- Datum: lawn under the drive axle of a robotic mower; x left, y rear, z up, mm.
- Job: fill the curved gap on the left of the floating shell, between the hood's edge and a side panel.
- Hood's edge, in (y, z): (−366, 127), (−319, 204), (−201, 256), (−95, 271). The hood stands at x 222 near y −374, x 200 near y −250 and x 204 near y −60.
- Panel's front edge: (−303, 102), (−250, 197), (−134, 257), (−46, 269); its face is at x 198 at the lower end, 191 at y −250, 201 at y −134, 207 at y −95 and 214 at the tip.
- Gap to both: 0.6.
- Shell wall behind: x 177 at z 72, leaning inward 1°. Round sockets, 8.4 across and 3 deep, with holes for 4.2 mm screws from inside, at (y, z) = (−322, 165) and (−236, 228).
- Branches, sun, rain. 8,000 a year.

The hood stands about 22 mm further out than the panel at the front, and the two are level near y −125. Behind that the panel stands further out, by 8 mm at y −60. I join them with a surface of straight lines, each from the hood's side to the panel's. The result is a scoop that falls inward by about 21 mm at the nose, is level near y −125 and leans outward by 10 mm at its rear tip.

A scoop that faded out at the rear would not fill the gap. Its lower edge would sink behind the panel's face, by 10 mm at y −60, and if it ended there, 14 mm short of the panel's tip, it would leave a hole about 5 mm high behind it. So three of the last lines run from the hood's edge at x 202, 203 and 204 to the panel's edge at x 201, 207 and 212, and one more, past y −46, carries the scoop to the panel's tip, where it runs from x 204 to 214.

At y −60 it climbs 8 mm in a height of about 5, where 3 mm measured sideways would leave a skin of only 3 × 5 / 9.4 = 1.6 mm. At the tip it climbs 10 mm in 4.4. So the skin grows, measured sideways, to 4 mm at y −95, 6 mm at y −60 and 7.2 mm at the tip. That leaves 6 × 5 / 9.4 = 3.2 mm at y −60 and 7.2 × 4.4 / 10.9 = 2.9 mm at the tip.

It is ASA for the sun, moulded and pulled sideways. Up to y −140 the skin is 3 mm thick measured in that direction, and no part of it hooks behind another, so the mould needs no slides.

Two hollow bosses reach the shell's wall. Their 8 mm ends sit in both sockets, with 0.2 mm of play all round. That alone does not keep the long 0.6 mm gaps even: the bosses are 107 mm apart and the rear tip is 233 mm behind their middle, so it can move up or down by 0.4 / 107 × 233 = 0.9 mm. With the hood and the panel on, strips of 0.6 mm must lie in both gaps while the screws are tightened. The screws come from inside and none shows.

The model, in CadQuery:

```python
"""Left insert."""

import math
import cadquery as cq

WALL = 3
SEAM = 0.6  # between neighbouring covers
NOSE_FOOT = 72
FLANK_X = 177
HOOD_CREASE = [(-366, 127), (-357, 152), (-341, 179), (-319, 204), (-290, 225), (-249, 243), (-201, 256), (-153, 264), (-95, 271), (-18, 276), (60, 277.5), (170, 277.5)]
PANEL_FRONT = [(-303, 102), (-302, 126), (-294, 148), (-279, 169), (-250, 197), (-211, 225), (-173, 245), (-134, 257), (-95, 264), (-46, 269)]
INSERT_ROWS = [((225, -380, 112), (196, -296, 112)), ((217, -372, 140), (192, -292, 132)), ((211, -357, 172), (189, -281, 154)), ((204, -333, 204), (187, -258, 178)),
               ((200, -297, 232), (187, -226, 204)), ((199, -251, 251), (189, -196, 224)), ((200, -202, 264), (192, -165, 239)), ((204, -153, 272), (199, -130, 250)),
               ((197, -95, 279), (212, -90, 258)), ((189, -62, 282), (223, -58, 262)), ((182, -42, 283), (233, -38, 263))]  # the hood's and the panel's end of each straight line of the scoop, beyond the edges that trim it
INSERT_SKIN = [WALL] * 8 + [4, 6, 8]  # at each line, measured along x: more where the scoop slants steeply
INSERT_SCREWS = [(-322, 165), (-236, 228)]
BIG_PILOT = 3.3
BIG_BOSS = 9
DRAFT, PIN_DRAFT, PIN_SEAT = 1, 0.6, 9.5  # a core pin is straight for the length of its seat
FAR = 400


def slope(degrees):
    return math.tan(math.radians(degrees))


def ways(points, k):
    """The directions in which a line of points arrives at and leaves its point k."""
    return [(cq.Vector(points[i + 1]) - cq.Vector(points[i])).normalized() for i in (k - 1, k) if 0 <= i < len(points) - 1]


def beside(points, by):
    """A line of points in a plane, moved to its left."""
    moved = []
    for k, p in enumerate(points):
        normals = [cq.Vector(-w.y, w.x) for w in ways(points, k)]
        n = sum(normals, cq.Vector())
        moved.append((cq.Vector(p) + n * (by / n.dot(normals[0]))).toTuple()[:2])
    return moved


def pilot(mouth, d, depth):
    """A cored hole along x with a lead-in at its mouth."""
    return (
        cq.Workplane("XY", origin=mouth)
        .polyline([(-0.5, 0), (-0.5, d / 2 + 0.9), (0.4, d / 2), (PIN_SEAT, d / 2), (depth, d / 2 - (depth - PIN_SEAT) * slope(PIN_DRAFT)), (depth, 0)])
        .close()
        .revolve(360, (0, 0, 0), (1, 0, 0))
    )


def flank_x(z):
    return FLANK_X - (z - NOSE_FOOT) * slope(DRAFT)


def side_boss(cover, y, z, behind, behind_hole):
    """A screw boss from a side cover's back to the body's flank."""
    foot = (flank_x(z) + 0.1, y, z)
    r = (BIG_BOSS - 1) / 2
    peg = cq.Solid.makeCone(r, r + 45 * slope(0.6), 45, cq.Vector(*foot), cq.Vector(1, 0, 0))
    boss = cq.Workplane(obj=peg).intersect(behind)
    hole = pilot(foot, BIG_PILOT, 45).intersect(behind_hole)
    return cover.union(boss).cut(hole)


def scoop_slab(x0, x1):
    """The room between two shifts of the scoop's face along x; a shift may be a list, with one for each line."""
    shifts = [x if isinstance(x, list) else [x] * len(INSERT_ROWS) for x in (x0, x1)]
    sections = []
    for (hood, panel), s0, s1 in zip(INSERT_ROWS, *shifts):
        corners = [(hood, s0), (hood, s1), (panel, s1), (panel, s0)]
        sections.append(cq.Wire.makePolygon([cq.Vector(x + dx, y, z) for (x, y, z), dx in corners], close=True))
    return cq.Workplane(obj=cq.Solid.makeLoft(sections))


def make_left_insert():
    under_hood = (
        cq.Workplane("YZ")
        .spline(beside(HOOD_CREASE, -SEAM))
        .lineTo(HOOD_CREASE[-1][0], HOOD_CREASE[0][1] - 1)
        .lineTo(HOOD_CREASE[0][0] + SEAM, HOOD_CREASE[0][1] - 1)
        .close()
        .extrude(FAR)
    )
    panel = (
        cq.Workplane("YZ")
        .spline(beside(PANEL_FRONT, SEAM))
        .lineTo(-56, 300)
        .lineTo(FAR, 300)
        .lineTo(FAR, 80)
        .close()
        .extrude(FAR)
    )
    scoop = scoop_slab(0, [-skin for skin in INSERT_SKIN]).intersect(under_hood).cut(panel)
    behind, behind_hole = scoop_slab(-WALL / 2, -60), scoop_slab(0.5 - WALL, -60)
    for y, z in INSERT_SCREWS:
        scoop = side_boss(scoop, y, z, behind, behind_hole)
    return scoop


result = make_left_insert()
```
